This part joins the elbow joint of a surgical robot arm to the forearm, which leaves at a right angle. Wires pass through it.

Datum: the centre of the joint's face, z toward the joint.
- **Joint side:** a spigot 105.94 mm in diameter and 9 mm long enters along z, from a joint that ends in a ring 118.5 mm across. It has ten radial M3 threads 4.5 mm from the face.
- **Forearm side:** a spigot 83.94 mm in diameter and 9 mm long enters at x = 72, z = −56, along x, from a collar 92 mm across. It has eight such threads.
- Midway between two of its evenly spaced threads, each spigot has a 3 mm clocking pin that stands out 2.5 mm: toward +x on the joint, −z on the forearm.
- Rubber bands 8 mm wide and 1.25 mm thick cover both rings of screws.
- Peak moment is 150 Nm at either end.
- Build rate: 60 a year.

A hollow bend that shrinks from 116 to 92 mm while it turns 90° is a natural casting. At 60 a year a sand mould with one core suits it, in A356.

The wall is cast 6.6 mm thick. That leaves 1.6 mm a side to bore the 106 mm socket and 2.6 mm a side for the 84 mm one, so a shifted core still cleans up. Both sockets are 9.5 mm deep, and the faces meet before the spigots bottom.

Each end has an 8 mm land for the band, over countersunk holes; at the joint, the band ends flush. A 3.1 mm slot, open at the rim, takes the clocking pin, so the joint pulls apart as soon as its screws are out.

The thinnest ring is 92 by 84 mm. Under 150 Nm it sees 150,000 / 23,300 = 6.4 MPa, and about 8 MPa with the screw holes taken out, so strength is no concern.

The part in CadQuery (millimetres):

```python
"""Elbow."""

from math import cos, radians, sin
import cadquery as cq

CLEARANCE = {2.5: 2.9, 3: 3.4, 4: 4.5, 5: 5.5, 6: 6.6, 8: 9, 10: 11, 12: 13.5}
SUNK_HEAD = 6.72  # ISO 10642 M3
LEAD_IN = 0.5

BRANCH = 116  # branch, outside
SOCKET = 106  # bore that takes the next spigot
RING_SCREWS = 10
ELBOW_OFFSET = 56
SOCKET_DEPTH = 9.5
RING_SCREW_AT = 4.5
PIN_SLOT = (6.5, 3.1)
BAND = 8
ELBOW_REACH = 72
ELBOW_NECK = 92
ELBOW_SOCKET = 84
ELBOW_WALL = 6.6
ELBOW_SCREWS = 8


def turned(points):
    """Revolves a half section of corners (diameter, z) about z."""
    section = cq.Workplane("XZ").polyline([(d / 2, z) for d, z in points]).close()
    return section.revolve(360, (0, 0), (0, 1)).val()


def radial(d, z, angle):
    """A place on a cylinder, with z pointing outward."""
    return cq.Location((0, 0, 0), (0, 0, 1), angle) * cq.Location((d / 2, 0, z), (0, 1, 0), 90)


def ring(d, z, count, first=0.5):
    return [radial(d, z, (k + first) * 360 / count) for k in range(count)]


def countersunk(deep):
    """For an M3 screw whose head lies 0.2 under the face, down from the origin."""
    return turned([(0, 0.3), (SUNK_HEAD + 1, 0.3), (CLEARANCE[3], (3 - SUNK_HEAD) / 2), (CLEARANCE[3], -deep), (0, -deep)])


def socket(body, rim, outside, inside, count):
    """Bores a link's end for a spigot, with countersunk radial screws. rim: z points out of the link.
    The slot for the spigot's pin is open at the rim, so the joint parts as soon as its screws are out."""
    wall = (outside - inside) / 2
    bore = turned([(0, 0), (inside + 2 * LEAD_IN, 0), (inside, -LEAD_IN), (inside, -SOCKET_DEPTH), (0, -SOCKET_DEPTH)])
    body = body.cut(cq.Workplane(obj=bore.moved(rim)))

    screw = countersunk(wall + 0.5)
    for place in ring(outside, -RING_SCREW_AT, count):
        body = body.cut(cq.Workplane(obj=screw.moved(rim * place)))

    slot = (
        cq.Workplane("XY", origin=(0, 0, -wall - 0.5))
        .rect(2 * PIN_SLOT[0], PIN_SLOT[1])
        .extrude(wall + 0.8)
        .val()
    )
    return body.cut(cq.Workplane(obj=slot.moved(rim * radial(outside, 0, 0))))


ELBOW_RIM = cq.Location((ELBOW_REACH, 0, -ELBOW_OFFSET), (0, 1, 0), 90)


def elbow_body(wall=0, ends=0):
    """The reducing bend from the elbow joint to the forearm: circles that fan out between its throat and its back."""
    big, small, neck = BRANCH / 2, ELBOW_NECK / 2, ELBOW_REACH - BAND
    circles = []
    for k in range(9):
        run, drop = 1 - cos(radians(k * 90 / 8)), sin(radians(k * 90 / 8))
        throat = cq.Vector(big + (neck - big) * run, 0, -BAND - (ELBOW_OFFSET - small - BAND) * drop)
        back = cq.Vector(-big + (neck + big) * run ** 1.25, 0, -BAND - (ELBOW_OFFSET + small - BAND) * (1 - (1 - drop) ** 1.25))
        across = throat - back
        plane = cq.Plane((throat + back) * 0.5, across, across.cross(cq.Vector(0, 1, 0)))
        circles.append(cq.Workplane(plane).circle(across.Length / 2 - wall).val())

    upper = cq.Workplane("XY", origin=(0, 0, -BAND)).circle(big - wall).extrude(BAND + ends)
    outer = (
        cq.Workplane(cq.Plane((neck, 0, -ELBOW_OFFSET), (0, 0, 1), (1, 0, 0)))
        .circle(small - wall)
        .extrude(BAND + ends)
    )
    return cq.Workplane(obj=cq.Solid.makeLoft(circles)).union(upper).union(outer)


piece = elbow_body().cut(elbow_body(ELBOW_WALL, 1))
piece = socket(piece, cq.Location((0, 0, 0)), BRANCH, SOCKET, RING_SCREWS)
piece = socket(piece, ELBOW_RIM, ELBOW_NECK, ELBOW_SOCKET, ELBOW_SCREWS)

result = piece
```
